In a louvred drawer front, the upright at the right-hand end joins the top and bottom rails and holds the ends of three slats. The rails are 24 mm thick and 113 mm apart. Each has a mortise 14.2 mm wide, 8.2 mm thick and 21 mm deep, centred in its thickness and 15 mm in from the front's outer end. The slats are 39 × 5.5 mm with half-round edges, and lean back 17 degrees at the top. Their centres lie at mid-thickness, at mid-height and 35 mm above and below it, and their ends stop 22.5 mm from the front's outer end. They must stay put without rattling loose when a hand brushes them. The upright may be up to 35 mm wide. 300 a year are needed, for indoor use.

Little force passes through this piece; what matters is fitting three slanted slots and two tenons into a small block. It is teak with the grain upright, 30 mm wide and 24 mm thick, flush with the rails.

The slots are routed 8 mm deep, so the slats enter 7.5 mm and keep 0.5 mm of end play. They measure 39.5 × 6 mm, half a millimetre over the slat for the glue that holds it, and have round ends, as the cutter leaves them and as the slat's edges need.

The tenons are 14 × 8 × 20 mm. At 30 mm of width, the slots' floors come level with the tenons' sides, so the slots do not cut into the wood that runs on into the tenons.

The tight places are 4.2 mm of wood between slots and 2.5 mm between the outer slots and the shoulders. Both are backed by solid wood behind the slots, and the glued rails close the ends.

The model, in FreeCAD:

```python
"""Drawer stile right."""

import FreeCAD as App
import Part
from FreeCAD import Vector

DRAWER_BAY = 180
SLIP = 0.5  # play of a slot that shuts in a slat
GAP = 1.5
FRONT_H = DRAWER_BAY - 2 * GAP
FRONT_T = 24
FRONT_RAIL_H, STILE_W = 32, 30
STILE_TENON_T, STILE_TENON_W, STILE_TENON_L = 8, 14, 20
SLATS, SLAT_W, SLAT_PITCH = 3, 39, 35
SLAT_T, SLAT_TILT = 5.5, 17
SLAT_SLOT = 8
STILE_L = FRONT_H - 2 * FRONT_RAIL_H
SLAT_Z = [(i - (SLATS - 1) / 2) * SLAT_PITCH for i in range(SLATS)]


def centred_box(x, y, z):
    return Part.makeBox(x, y, z, Vector(-x / 2, -y / 2, -z / 2))


def make_slot():
    x = STILE_W / 2
    r = (SLAT_T + SLIP) / 2
    end = (SLAT_W + SLIP) / 2
    h = end - r
    wire = Part.Wire([
        Part.LineSegment(Vector(x, r, -h), Vector(x, r, h)).toShape(),
        Part.Arc(Vector(x, r, h), Vector(x, 0, end), Vector(x, -r, h)).toShape(),
        Part.LineSegment(Vector(x, -r, h), Vector(x, -r, -h)).toShape(),
        Part.Arc(Vector(x, -r, -h), Vector(x, 0, -end), Vector(x, r, -h)).toShape(),
    ])
    slot = Part.Face(wire).extrude(Vector(-SLAT_SLOT, 0, 0))
    return slot.rotated(Vector(0, 0, 0), Vector(1, 0, 0), -SLAT_TILT)


def make_drawer_stile_left():
    slot = make_slot()
    slots = [slot.translated(Vector(0, 0, z)) for z in SLAT_Z]
    stile = centred_box(STILE_W, FRONT_T, STILE_L)
    tenons = centred_box(STILE_TENON_W, STILE_TENON_T, STILE_L + 2 * STILE_TENON_L)
    return stile.fuse(tenons).cut(slots).removeSplitter()


result = make_drawer_stile_left().mirror(Vector(0, 0, 0), Vector(1, 0, 0))
Part.show(result)
```
